A lithium cell keeps a robot's encoders counting while the power is off. Every few years a fitter changes it, and should have it in the hand within a minute, without disturbing any other connection.

The cell sits on a board of 90 × 80 mm with four holes on 80 × 70 mm, carried by 10 mm spacers with M3 studs, 6 mm long. The board lives behind a window of 100 × 90 mm in a steel plate. Centred on that window, the plate has four M6 threads on 118 × 108 mm; a flat rubber gasket, 2 mm thick, seals round it. The space in front is free.

The lid must close the window against dust and the odd knock, and carry the board. 300 a year.

The board hangs on the lid's own back, so four screws bring lid, board and cell out together and no other connection is touched.

The lid is a flat plate of 136 × 126 mm. That leaves a rim of 18 mm round the window, wide enough for the gasket and the screws in it. Four holes of 6.6 mm take the M6 screws. Inside them, four M3 threads on 80 × 70 mm hold the spacers.

At 6.35 mm the plate is thicker than stiffness needs, but it takes the whole 6 mm stud, and the stud then plugs its own hole against dust. It also stays flat between screws over 100 mm apart, so the gasket is squeezed evenly.

S235 sheet is cut by laser, with corners of 8 mm radius; only the four M3 threads need more work. Their 2.5 mm core holes are too small for the laser in so thick a plate, so they are drilled, then tapped. The lid is handled bare-handed, so it is tumbled to take off sharp edges, then painted.

CAD program (build123d, mm):

```python
"""Battery lid."""

import math
from collections import namedtuple
from build123d import *

PITCH = {3: 0.5, 4: 0.7, 5: 0.8, 6: 1, 8: 1.25, 10: 1.5, 12: 1.75, 16: 2}
TAP_DRILL = {3: 2.5, 4: 3.3, 5: 4.2, 6: 5, 8: 6.8, 10: 8.5, 12: 10.2, 16: 14}
CLEAR = {3: 3.4, 4: 4.5, 5: 5.5, 6: 6.6, 8: 9, 10: 11, 12: 13.5, 16: 17.5}
PANEL_T = 6.35
LID_W, LID_H, LID_RIM = 136, 126, 18  # the battery lid
BOARD_W = 90
BOARD_H = 80
X = Vector(1, 0, 0)
Z = Vector(0, 0, 1)
Round = namedtuple("Round", "x y r")
Holes = namedtuple("Holes", "plane points d depth tap through pitch ream", defaults=(False, False, None, False))


def outline(*corners):
    """A sketch, anticlockwise: (x, y) is a corner, (x, y, r) a rounded one, and a Round a circle that the edge wraps."""
    spots = [(Vector(*c[:2]), c.r if isinstance(c, Round) else 0) for c in corners]
    legs = []
    for (a, ra), (b, rb) in zip(spots, spots[1:] + spots[:1]):
        out = (b - a).normalized().rotate(Axis.Z, math.degrees(math.asin((ra - rb) / (b - a).length)) - 90)
        legs.append((a + out * ra, b + out * rb))
    with BuildSketch() as sketch:
        with BuildLine():
            for (start, end), (onward, _) in zip(legs, legs[1:] + legs[:1]):
                Line(start, end)
                if (onward - end).length > 0.001:
                    TangentArc(end, onward, tangent=end - start)
        make_face()
        for corner in corners:
            if len(corner) == 3 and not isinstance(corner, Round):
                fillet(sketch.vertices().sort_by_distance(corner[:2])[0], corner[2])
    return sketch.sketch


def turned(section):
    """A body of revolution about z from the corners of its half section, (radius, z) or (radius, z, rounding)."""
    with BuildPart() as body:
        revolve(Plane.XZ * outline(*section), Axis.Z)
    return body.part


def face_at(origin, out, x_dir=X):
    """A face of a piece, with z pointing out of the metal."""
    return Plane(origin=origin, x_dir=x_dir, z_dir=out)


def core_size(holes):
    return (holes.d - holes.pitch if holes.pitch else TAP_DRILL[holes.d]) if holes.tap else holes.d - 0.5 * holes.ream


def drill_depth(holes):
    """A blind thread is drilled three pitches deeper."""
    return holes.depth + (3 * (holes.pitch or PITCH[holes.d]) if holes.tap and not holes.through else 0)


def drilled(*groups):
    """The rooms of groups of holes; a blind hole ends in the drill's point."""
    rooms = []
    for holes in groups:
        r, core, deep = holes.d / 2, core_size(holes) / 2, drill_depth(holes)
        if holes.through:
            end = [(r, -deep - 0.5), (0, -deep - 0.5)]
        else:
            end = [(r, -holes.depth), *[(core, -holes.depth)] * (core < r), *[(core, -deep)] * holes.tap, (0, -deep - core * math.tan(math.radians(31)))]
        room = turned([(0, 0.5), (r, 0.5), *end])
        rooms += [room.moved(holes.plane.location * Location(point)) for point in holes.points]
    return rooms


def top_at(z):
    return face_at((0, 0, z), Z)


BOARD_HOLES = [(i * (BOARD_W / 2 - 5), j * (BOARD_H / 2 - 5)) for i in (1, -1) for j in (1, -1)]
LID_SCREWS = [(i * (LID_W - LID_RIM) / 2, j * (LID_H - LID_RIM) / 2) for i in (1, -1) for j in (1, -1)]
LID_THREADS = Holes(top_at(PANEL_T), BOARD_HOLES, 3, PANEL_T, tap=True, through=True)
PANEL_CORNER = 8


def lid_blank(wide, high, screws):
    with BuildSketch() as blank:
        RectangleRounded(wide, high, PANEL_CORNER)
        with Locations(*screws):
            Circle(CLEAR[6] / 2, mode=Mode.SUBTRACT)
    return blank.sketch


with BuildPart() as lid:
    extrude(lid_blank(LID_W, LID_H, LID_SCREWS), PANEL_T)
    add(drilled(LID_THREADS), mode=Mode.SUBTRACT)

result = lid.part
```
